Design the middle gear of the two-stage drive that turns a robot vacuum's main brush. Datum: motor axis at x = 0, outside of the case floor at z = 0.

- Fixed steel pin, 2 mm, at x = 18.
- Input: 12-tooth nylon pinion at x = 0, teeth from z = 2.05 to 5.35, shift +0.35.
- Output: 48-tooth nylon gear at x = 39.6, teeth from z = 5.8 to 9.8, shift -0.35.
- Module 0.6, 20°; reduction 4:1, then 2:1.
- Bosses of 5 mm round the pin end at z = 3.25 below and 9.75 above.
- Case floor at z = 1.6, side walls 15.4 mm from the pin's axis.
- Brush torque 0.07 N m, 0.15 at a jam; this gear runs at 2,400 rpm.
- It must run quietly and without grease.
- 60,000 a year.

The centre distances fix the teeth: 48 at 18 mm from the motor pinion, and 24 at 21.6 mm from the output. A jam puts 0.15 / 0.0144 = 10 N on the small set, around 11 MPa at the root. Plastic is ample for the teeth. The bore decides the grade: at 0.07 N m the two meshes press it on the pin with 4.9 + 2.4 = 7.3 N, which is 0.59 MPa over 2 x 6.2 mm, at 0.25 m/s. That makes 0.15 MPa m/s, and plain acetal bears only 0.1 to 0.13 dry. The gear must therefore be moulded in acetal filled with PTFE, which bears about 0.25 and runs dry on a steel pin and against nylon.

The wheel has to sit lower than the top of the case's boss to meet the motor pinion. Its underside is therefore dished by 1.2 mm, over 24 mm, and the gear runs on the dish's floor with 0.3 mm of end play in all, 0.15 mm at each end when centred. The gate is sunk in the same dish.

A solid 24-tooth pinion would be a thick lump that shrinks unevenly and spoils the teeth. A ring groove, 4.4 mm deep, leaves a rim of about 1.5 mm under the teeth and a hub of 1.6 mm round the 2.12 mm bore. Between groove and dish the web is 1.8 mm.

CAD program (FreeCAD, mm):

```python
"""Brush idler. Its origin lies on the pin's axis, at the wheel's underside: x = 18, z = 2.2 from the brief's datum."""

import math
import FreeCAD as App
import Part
from FreeCAD import Vector


def polar(radius, angle):
    return Vector(radius * math.cos(math.radians(angle)), radius * math.sin(math.radians(angle)), 0)


MODULE, PRESSURE_ANGLE, SHIFT, BACKLASH = 0.6, 20, 0.35, 0.1
WHEEL_TEETH = 48
BRUSH_PINION = 24


def cone(d, mouth, floor, draft):
    """A cone along z with the diameter d at the mouth; it narrows towards the floor, or widens if draft is negative."""
    depth = abs(floor - mouth)
    end = d / 2 - depth * math.tan(math.radians(draft))
    way = Vector(0, 0, 1 if floor > mouth else -1)
    return Part.makeCone(d / 2, end, depth, Vector(0, 0, mouth), way)


def teeth(count, shift=0, phase=0):
    """An involute spur gear with a tooth at the angle phase."""
    pitch, angle = MODULE * count / 2, math.radians(PRESSURE_ANGLE)
    base, tip, root = pitch * math.cos(angle), pitch + MODULE * (1 + shift), pitch - MODULE * (1.25 - shift)
    involute = lambda a: math.tan(a) - a
    half = lambda r: math.degrees((math.pi / 2 + 2 * shift * math.tan(angle)) / count - BACKLASH / (4 * pitch) + involute(angle) - involute(math.acos(base / max(r, base))))
    low, step = max(base, root), 360 / count
    radii = (low, 0.55 * low + 0.45 * tip, tip)
    edges = []
    for k in range(count):
        middle = phase + k * step
        rise = [polar(r, middle - half(r)) for r in radii]
        fall = [polar(r, middle + half(r)) for r in reversed(radii)]
        foot, heel = polar(root, middle - half(low)), polar(root, middle + half(low))
        if low > root:
            edges.append(Part.LineSegment(foot, rise[0]).toShape())
        edges.append(Part.Arc(*rise).toShape())
        edges.append(Part.LineSegment(rise[-1], fall[0]).toShape())
        edges.append(Part.Arc(*fall).toShape())
        if low > root:
            edges.append(Part.LineSegment(fall[-1], heel).toShape())
        edges.append(Part.LineSegment(heel, polar(root, middle + step - half(low))).toShape())
    return Part.Face(Part.Wire(edges))


HALF_PITCH, GEAR_DISH = 180 / WHEEL_TEETH, 1.2

wheel = teeth(WHEEL_TEETH, -SHIFT, HALF_PITCH).extrude(Vector(0, 0, 3))
pinion = teeth(BRUSH_PINION, SHIFT).extrude(Vector(0, 0, 4.4))
pinion.translate(Vector(0, 0, 3))
gear = wheel.fuse(pinion).removeSplitter()

gear = gear.cut(cone(24, 0, GEAR_DISH, 5))
groove = cone(MODULE * BRUSH_PINION - 4, 7.4, 3, 2).cut(cone(5.4, 7.4, 3, -2))
gear = gear.cut(groove)
gear = gear.cut(Part.makeCylinder(2.12 / 2, 7.4))

result = gear.removeSplitter()
Part.show(result)
```
